When an aircraft's arm is pushed into its hull, a three-pole connector must mate blind. Design the carrier for the arm's half. Datum: end face of the arm's spigot, x into the arm, mm.
- Spigot bore: 15 across, 29 deep, then 11.
- Connector: 5 x 11.5 and 16 long, wide side horizontal. Its front stands 8.5 out of the spigot, so 7.5 lies inside. Three leads, up to 3 thick, leave its back.
- The hull's half has a lead-in funnel but is fixed. The carrier must let the connector shift by 0.3 to find it.
- An M3 set screw comes in from above at x 24 and ends 5.66 from the axis.
- The carrier must neither turn nor slide out when the connector is pulled apart.
- Dry, behind a seal; vibration from the rotors.
- 240 a year.

A rigid carrier would make the contacts take up every error between arm and hull. This one is 14.3 mm across in a 15 mm bore, so it floats 0.35 mm to each side.

It is 28 mm long to reach past the set screw. The screw's tip enters a round notch on top, 0.35 mm larger all round and deeper by the same amount. The screw therefore stops the carrier from turning or pulling out but never clamps it.

A passage of 5.2 x 11.7 mm runs straight through. The connector is bonded into its first 7.5 mm, and the leads use the rest. About 1 mm of wall remains at the passage's corners. PA12 insulates and prints from powder with the passage open at both ends. A small chamfer at the inner end helps it into the bore.

The model, in FreeCAD:

```python
"""Plug holder. Floats in the spigot, whose end lies on x = 0; a sunk set screw keeps it in, and from turning."""

import FreeCAD as App
import Part
from FreeCAD import Vector

SPIGOT_D = 19.92
SPIGOT_BORE = 15
MR30_BODY = (5, 11.5)
MR30_WALL = 0.6
HOLDER_L = 28
HOLDER_FLOAT = 0.35
HOLDER_PLAY = 0.1
HOLDER_SET_X = 24
HOLDER_SET_L = 4
EDGE = 0.4
HOLDER_SET_Z = SPIGOT_D / 2 - 0.3


def mr30_way(play, x, length):
    height, width = [size + 2 * play for size in MR30_BODY]
    way = Part.makeBox(length, width, height, Vector(x, -width / 2, -height / 2))
    corners = [e for e in way.Edges if e.BoundBox.XLength > length / 2]
    return way.makeFillet(MR30_WALL + play, corners)


holder = Part.makeCylinder(SPIGOT_BORE / 2 - HOLDER_FLOAT, HOLDER_L, Vector(0, 0, 0), Vector(1, 0, 0))
holder = holder.makeChamfer(EDGE, [e for e in holder.Edges if e.CenterOfMass.x > HOLDER_L - 0.001])
holder = holder.cut(mr30_way(HOLDER_PLAY, 0, HOLDER_L))
holder = holder.cut(Part.makeCylinder(
    1.5 + HOLDER_FLOAT,
    HOLDER_SET_L,
    Vector(HOLDER_SET_X, 0, HOLDER_SET_Z - HOLDER_SET_L - HOLDER_FLOAT),
))

result = holder
Part.show(result)
```
